Please design the L-shaped fork for a loader's pallet frame. Heights are from the ground, depths from the fork's rear face.

It carries 8.9 kN, 610 mm ahead of its upright face, and must bear three times that without permanent set (ISO 2330). The pallet is 1,200 mm deep: support at least 1,050 mm and don't come out at the far side.

The rear face lies flat against rails between 64 and 505 mm high. Two steel hooks are welded to it, a 68 mm wide one from 505 to 544 mm high and a 100 mm wide one from 33 to 61 mm. A lock's pivot pin, with a 6 mm head, is put in from the front at 563.5 mm high, over the fork's top end. Forks scrape over concrete and gravel. 6,000 a year.

Three times the rating decides this part. Above the heel the moment is 8.9 kN × 627.5 mm = 5.58 kN m. A 100 × 35 mm section then sees 290 MPa, or 870 MPa at three times. That needs 42CrMo4 hardened to 45 HRC, which yields at about 1,250 MPa.

The inside of the bend is the weak spot. It gets a 20 mm radius and swells to 41 mm in the middle. I estimate 1,150 MPa there at three times, to be tested.

At 6,000 a year the fork is forged in one piece, with 5° of draft on the narrow sides and 3 mm edges. The blade is 1,160 mm long. Its load falls toward the tip, so it thins from 35 to 30 mm, and over the last 260 mm to 22 mm thick and 64 mm wide, to enter pallets easily. The underside rises, while the top stays level.

The shank ends 559 mm up, 1.5 mm below the pivot pin's head.

CAD program (FreeCAD, mm):

```python
"""Fork. The origin is where the back of the shank meets the level of the heel's underside."""

from math import radians, sin, tan

import FreeCAD as App
import Part
from FreeCAD import Vector

FORK_W, FORK_H, BLADE_L, EDGE_R, END_R = 100, 559, 1160, 3, 2
FORK_T, HEEL_R = 35, 20
HEEL_UPSET, HEEL_ANGLES = 6, range(0, 91, 15)  # thicker by this in the middle of the bend
BLADE_T, TIP_W, TIP_T, TIP_L = 30, 64, 22, 260  # the underside rises from the heel to the tip
FORK_DRAFT = 5  # forging draft on the narrow sides
LOFT_DEGREE = 8


def fork_section(width, thickness, place):
    """Hangs from the blade's top face."""
    top = width / 2 - thickness * tan(radians(FORK_DRAFT))
    points = [
        Vector(top, 0, 0),
        Vector(-top, 0, 0),
        Vector(-width / 2, -thickness, 0),
        Vector(width / 2, -thickness, 0),
    ]
    arcs = []
    for i, corner in enumerate(points):
        back = (points[i - 1] - corner).normalize()
        ahead = (points[(i + 1) % 4] - corner).normalize()
        half = back.getAngle(ahead) / 2
        reach = EDGE_R / tan(half)
        middle = corner + (back + ahead).normalize() * (EDGE_R / sin(half) - EDGE_R)
        arcs.append((corner + back * reach, middle, corner + ahead * reach))
    edges = []
    for i, arc in enumerate(arcs):
        edges.append(Part.Arc(*arc).toShape())
        edges.append(Part.LineSegment(arc[2], arcs[(i + 1) % 4][0]).toShape())
    section = Part.Wire(edges)
    section.Placement = place
    return section


def heel_station(angle):
    """Where a section hangs, and how thick it is: 0 at the blade, 90 at the shank."""
    centre = FORK_T + HEEL_R
    place = App.Placement(Vector(0, -centre, centre), App.Rotation(Vector(1, 0, 0), 90 + angle))
    hang = App.Placement(Vector(0, -HEEL_R, 0), App.Rotation())
    return place * hang, FORK_T + HEEL_UPSET * sin(radians(2 * angle)) ** 2


def blade_station(y):
    """Where a section hangs, this far out from the back of the shank."""
    return App.Placement(Vector(0, -y, FORK_T), App.Rotation(Vector(1, 0, 0), 90))


def loft(sections):
    return Part.makeLoft(sections, True, False, False, LOFT_DEGREE)


root = FORK_T + BLADE_L - TIP_L
heel = loft([fork_section(FORK_W, thickness, place) for place, thickness in map(heel_station, HEEL_ANGLES)])
heel_top = max(heel.Faces, key=lambda face: face.CenterOfMass.z)
shank = heel_top.extrude(Vector(0, 0, FORK_H - FORK_T - HEEL_R))
blade = loft(
    [
        fork_section(FORK_W, thickness, blade_station(y))
        for y, thickness in ((FORK_T + HEEL_R, FORK_T), (root, BLADE_T))
    ]
)
tip = loft(
    [
        fork_section(
            FORK_W - along**2 * (FORK_W - TIP_W),
            BLADE_T - along**2 * (BLADE_T - TIP_T),
            blade_station(root + along * TIP_L),
        )
        for along in (0, 0.5, 1)
    ]
)
fork = heel.fuse(shank).fuse(blade).fuse(tip)

tip_end = min(fork.Faces, key=lambda face: face.CenterOfMass.y)
shank_end = max(fork.Faces, key=lambda face: face.CenterOfMass.z)
result = fork.makeFillet(END_R, tip_end.Edges + shank_end.Edges)
Part.show(result)
```
